I need one cross member for two places, 60 a year in all.

Two in each line span the lifting cradle of a board unloader. They fit between two rails, 80 mm high, whose inner faces are 1,690 mm apart, and lie level with them. Measured from the middle of the span, two lengthwise rails 50 mm wide and 80 mm high meet each member at 465 mm on both sides. Each puts 2 kN on it when the boards carry solid blocks.

The third member holds an air clamp of 2.7 kN in a tower. Four hangers reach its top at 150 and 650 mm on both sides of the middle, and sensor arms meet its face at 780 mm. All joints are permanent. The cradle is hoisted, so weight counts.

The cradle decides the size; the clamp's load is lighter and better supported. I take 50 x 80 x 3 mm rectangular tube in S235, set on edge, so that it meets the 80 mm rails face to face and can be welded all round.

It is sawn square to 1,690 mm, the distance between the rails. That length also reaches past the sensor arms in the tower, so both places share one cut length without holes.

Each load of 2 kN acts 380 mm from the nearer end, which gives 760 Nm. With a section modulus of 15,300 mm³, the rounded corners counted, the stress is 50 MPa. The middle sags about 2.0 mm, which a cradle on rollers tolerates. A thicker wall would only add weight to the hoist.

The model, in FreeCAD:

```python
"""Clamp beam."""

import FreeCAD as App
import Part
from FreeCAD import Vector

RHS50X80 = (50, 80, 3)  # w, h, wall
UN_Y = 870
CLAMP_BEAM_X = UN_Y - RHS50X80[0] / 2


def rounded_box(w, h, length, radius):
    box = Part.makeBox(w, h, length, Vector(-w / 2, -h / 2, 0))
    corners = [e for e in box.Edges if abs(e.BoundBox.ZLength - length) < 0.01]
    return box.makeFillet(radius, corners)


def bar(section, length):
    """A sawn length along Z."""
    w, h, wall = section
    outside = rounded_box(w, h, length, 2 * wall)
    inside = rounded_box(w - 2 * wall, h - 2 * wall, length, wall)
    return outside.cut(inside)


def make_clamp_beam():
    """It also spans the unloader's cradle. Z runs along it from one end, so the middle of the span lies at z = 845; Y is up."""
    return bar(RHS50X80, 2 * CLAMP_BEAM_X)


result = make_clamp_beam()
Part.show(result)
```
